A sealed, evacuated chamber spreads 150 W from a processor to air fins, and this plate closes its flat side. From the chamber's centre, the mating shell has a rim 93.2 x 94 mm with 4 mm corners, and is cut back from x = 39.8 over a width of 26 mm to guard a filling tube. Its hollow is 85.6 mm across (only to x = 35.4 over 33 mm beside the tube, and without its corners beyond 31.4 mm from both centre lines, where the rim widens round the sleeves) and 1.5 mm deep, with a deeper central well 53.4 mm square that has its own supports. A 0.4 mm porous layer lines the shell, and a loose 0.2 mm porous sheet must be located on this plate. Four 5.5 mm sleeves pass through on a 78 mm square, and fins cover most of the outer face. Air presses with 0.1 MPa, and the rim is joined at 750 °C. We need 20,000 a year.

The plate has to pass heat, survive the furnace and stay flat under the fins. Copper strip 0.8 mm thick does all three, and a press tool pierces, dimples and blanks it.

The outline follows the shell, with the same cut-back for the tube. The corner holes are 5.6 mm, which gives the sleeves 0.1 mm of play.

Between the well and the outer wall the hollow spans 16 mm without support. I put seventeen dimples 34.5 mm from the centre lines, at 12 mm pitch, which about halves that span. They rise 1.5 − 0.4 = 1.1 mm, so their 2.5 mm tops just meet the shell's porous layer. The same dimples locate the porous sheet. On the tube's side I leave out the middle three, as the hollow's wall stands there.

Outside, the dimples leave only small hollows in the soldering face.

The model, in FreeCAD:

```python
"""Condenser plate. Its dimples locate the porous sheet, and prop the shell's hollow round the well."""

import FreeCAD as App
import Part
from FreeCAD import Vector

SOCKET_PITCH = 78  # LGA 1700 mounting square
PLATE_X, PLATE_Y, PLATE_R, PLATE_T = 93.2, 94, 4, 0.8
FIELD_H = 1.5
NOTCH_X = 39.8
NOTCH_W = 26
NOTCH_R = 1.5
HOT_WICK_T = 0.4
PILLAR_PITCH = 12
DIMPLE_D = 2.5
DIMPLE_H = FIELD_H - HOT_WICK_T
DIMPLE_ROW = 34.5
DIMPLES = [spot for i in range(-2, 3) for spot in
           ((i * PILLAR_PITCH, DIMPLE_ROW), (i * PILLAR_PITCH, -DIMPLE_ROW), (-DIMPLE_ROW, i * PILLAR_PITCH))]
DIMPLES += [(DIMPLE_ROW, i * PILLAR_PITCH) for i in (-2, 2)]
CORNERS = [(i * SOCKET_PITCH / 2, j * SOCKET_PITCH / 2) for i in (-1, 1) for j in (-1, 1)]
BUSH_HOLE = 5.6


def emboss(top_d, height, thickness, spots):
    """Raises flat-topped cones from a sheet whose upper face is at z = 0: what they add, and the hollows under them."""
    cones = [Part.makeCone(top_d / 2 + height, top_d / 2, height, Vector(x, y, 0)) for x, y in spots]
    return cones, [cone.translated(Vector(0, 0, -thickness)) for cone in cones]


def upright_edges(shape):
    return [e for e in shape.Edges if abs(e.tangentAt(e.FirstParameter).z) > 0.999]


def plate_blank():
    blank = Part.makeBox(PLATE_X, PLATE_Y, PLATE_T, Vector(-PLATE_X / 2, -PLATE_Y / 2, -PLATE_T))
    blank = blank.makeFillet(PLATE_R, upright_edges(blank))
    notch = Part.makeBox(
        PLATE_X - NOTCH_X, NOTCH_W, 4 * PLATE_T, Vector(NOTCH_X, -NOTCH_W / 2, -2 * PLATE_T)
    )
    blank = blank.cut(notch)
    notch_edges = [
        e for e in upright_edges(blank)
        if e.CenterOfMass.x > NOTCH_X - 1 and abs(e.CenterOfMass.y) < NOTCH_W / 2 + 1
    ]
    return blank.makeFillet(NOTCH_R, notch_edges)


dimples, hollows = emboss(DIMPLE_D, DIMPLE_H, PLATE_T, DIMPLES)
holes = [Part.makeCylinder(BUSH_HOLE / 2, PLATE_T, Vector(x, y, -PLATE_T)) for x, y in CORNERS]
plate = plate_blank().cut(holes).fuse(dimples).cut(hollows).removeSplitter()

result = plate
Part.show(result)
```
